- Job: the lower cutting edge for two narrow slots in 2 mm stainless strip, in a progressive die.
- Datum: x from the strip's centre line, y from the middle of this cutting position, z from the floor of the host's pocket.
- Slots to cut: x 220 to 226, y -64 to -30; and x 238 to 244, y -70 to 13. The 12 mm of strip between them must stay whole.
- The strip lies at z 48 when cut. The host's surface is at z 10.
- The host's pocket runs from x 182.95 to 280.05 and y -89.5 to 89.5, with corner radii of 7.
- A lifting plate comes down round the piece. Its window runs from x 180 to 298 and y -90 to 90.
- Load: about 200 kN, with side thrust toward either side.
- Slugs fall through openings in the host. Oil is present. The edge will be reground many times.
- One a year.

An edge that cuts stainless and is reground for years calls for D2, milled, hardened to about 60 HRC and ground, with the slots wire cut last so that hardening cannot move them.

The block is 97 x 174 mm and 48 mm high, which brings its top level with the strip. Its lowest 10 mm stand in the pocket, whose walls take the side thrust instead of the dowels. It clears the window by 3 mm on the inner side and at both ends. The corners are bevelled by 5 mm to clear the pocket's milled radii.

Each slot is straight for 10 mm, the life of the edge, then 1 mm wider a side so that slugs drop. The wall between the slots is still 10 mm thick there. Two M8 screws sit 10 mm below the top, so regrinding never reaches their heads. The nearer counterbore stays 10.5 mm from a slot, even where that widens. Two 8 mm dowels fix the position once the steel is set to its punch.

The model, in FreeCAD:

```python
"""Last side steel."""

import FreeCAD as App
import Part
from FreeCAD import Vector

CLEAR_D, BORE_D = 9, 15
ROOT_R = 0.5  # inside corners of the counterbores and of the slots' wider part

STEEL_T = 38
PITCH, FIRST_STATION = 330, 1220
WINDOW_IN = 180
WINDOW_PLAY = 3
SIDE_STEEL_OUT = 280
CUTTING_LAND, BACK_RELIEF, OPENING_R, STEEL_BEVEL = 10, 1, 2.5, 5
RIBBON_W, STEM_HALF, TIE_FROM = 12, 11, 88
CROWN, SLOT = 220, 6
TRIM_Y, TRIM_LENGTH, STATIONS_BEFORE = 866, 174, 1
SCREWS = [(263, -62), (200, 62)]
DOWELS = [(263, -20), (200, 30)]
TRIM_SINK = 10
TRIM_H = STEEL_T + TRIM_SINK
SEAT, DOWEL_D = 30, 8


def steel_slots():
    """Openings (x, y, width, length), with x and y at their low corner."""
    ribbon = CROWN + SLOT + RIBBON_W
    y = FIRST_STATION - STATIONS_BEFORE * PITCH - TRIM_Y
    cuts = [(CROWN, -TIE_FROM, -54), (ribbon, -94, -STEM_HALF)]
    return [(x, y + y0, SLOT, y1 - y0) for x, y0, y1 in cuts]


def round_floor(room, z):
    """A radius where floor and wall meet."""
    return room.makeFillet(ROOT_R, [e for e in room.Edges if abs(e.CenterOfMass.z - z) < 1e-4])


def opening(x, y, w, l, radius, height):
    """A rounded opening from the underside up."""
    box = Part.makeBox(w, l, height, Vector(x, y, 0))
    upright = [e for e in box.Edges if abs(e.CenterOfMass.z - height / 2) < 1e-4]
    return box.makeFillet(radius, upright)


def cutting_openings(steel, rows, height):
    """Openings that are straight for the life of the edge, and wider below so that the scrap falls."""
    depth = height - CUTTING_LAND
    for x, y, w, l in rows:
        steel = steel.cut(opening(x, y, w, l, OPENING_R, height))
        relief = opening(x - BACK_RELIEF, y - BACK_RELIEF, w + 2 * BACK_RELIEF, l + 2 * BACK_RELIEF,
                         OPENING_R + BACK_RELIEF, depth)
        steel = steel.cut(round_floor(relief, depth))
    return steel


def screw_holes(steel, top):
    """Counterbored screw holes and reamed dowel holes through a piece of that height."""
    for x, y in SCREWS:
        steel = steel.cut(Part.makeCylinder(CLEAR_D / 2, top, Vector(x, y, 0)))
        bore = Part.makeCylinder(BORE_D / 2, top - SEAT, Vector(x, y, SEAT))
        steel = steel.cut(round_floor(bore, SEAT))
    for x, y in DOWELS:
        steel = steel.cut(Part.makeCylinder(DOWEL_D / 2, top, Vector(x, y, 0)))
    return steel


def trim_steel_corners():
    x0, x1, end = WINDOW_IN + WINDOW_PLAY, SIDE_STEEL_OUT, TRIM_LENGTH / 2
    outer = [(x1 - STEEL_BEVEL, -end), (x1, STEEL_BEVEL - end), (x1, end - STEEL_BEVEL), (x1 - STEEL_BEVEL, end)]
    inner = [(x0 + STEEL_BEVEL, end), (x0, end - STEEL_BEVEL), (x0, STEEL_BEVEL - end), (x0 + STEEL_BEVEL, -end)]
    return [Vector(x, y, 0) for x, y in outer + inner]


corners = trim_steel_corners()
steel = Part.Face(Part.makePolygon(corners + corners[:1])).extrude(Vector(0, 0, TRIM_H))
steel = cutting_openings(steel, steel_slots(), TRIM_H)
steel = screw_holes(steel, TRIM_H)

result = steel
Part.show(result)
```
